Between the flange of a transformer tank and its bolted steel cover, a seal must keep in mineral oil of up to 95 °C and an air cushion at 30 kPa, and must still seal at -45 °C. Flange and cover both measure 772 x 464 mm; 26 M10 bolts stand on a rectangle of 740 x 430 mm about the same centre, nine along each long side and six along each short one, and a steel ring of 16 mm diameter round each bolt stops the cover 5 mm above the flange. The tank's wall, 692 x 388 mm outside with 12 mm corner radii, rises 3 mm above the flange inside the seal, and 300 tanks are built a year.

Hot oil rules out most rubbers, so the gasket is nitrile, in a compound that stays elastic in the cold.

I cut it as one endless frame, because a joint between strips would be a place to leak. A rule die cuts outline, opening and holes in one stroke, and is cheap enough for 300 a year.

- **Thickness:** 6 mm free. The steel rings stop the cover at 5 mm, so the rubber is squeezed by 1/6, or 17%, however hard the bolts are drawn.
- **Opening:** 694 x 390 mm, 1 mm clear of the tank's wall on every side. The raised wall keeps the rubber from creeping into the tank.
- **Holes:** 16.5 mm, which leaves 0.25 mm round each ring. At least 11.7 mm of unbroken rubber remains between a hole and the opening, and this band is the seal.
- **Outline:** 772 x 464 mm, level with flange and cover, so it can be lined up by its edges.

CAD program (CadQuery, mm):

```python
"""Cover gasket."""

import cadquery as cq

TANK_X, TANK_Y = 346, 194  # outer faces
WALL_T, WALL_R = 4, 8
COVER_W = 772
COVER_D = 464
COVER_R = 6
GASKET_T = 6
GASKET_STOP_D = 16  # a ring on each bolt limits the squeeze
BOLT_X, BOLT_Y = 370, 215
BOLTS_LONG, BOLTS_SHORT = 9, 6
COVER_BOLTS = [(BOLT_X * (2 * i / (BOLTS_LONG - 1) - 1), BOLT_Y * (2 * j / (BOLTS_SHORT - 1) - 1))
               for i in range(BOLTS_LONG) for j in range(BOLTS_SHORT) if i in (0, BOLTS_LONG - 1) or j in (0, BOLTS_SHORT - 1)]


def slab(width, depth, thickness, radius):
    """A plate with round corners."""
    return cq.Workplane("XY").rect(width, depth).extrude(thickness).edges("|Z").fillet(radius)


result = (
    slab(COVER_W, COVER_D, GASKET_T, COVER_R)
    .faces(">Z")
    .workplane(origin=(0, 0, GASKET_T))
    .pushPoints(COVER_BOLTS)
    .hole(GASKET_STOP_D + 0.5)
    .cut(slab(2 * TANK_X + 2, 2 * TANK_Y + 2, GASKET_T, WALL_R + WALL_T))
)
```
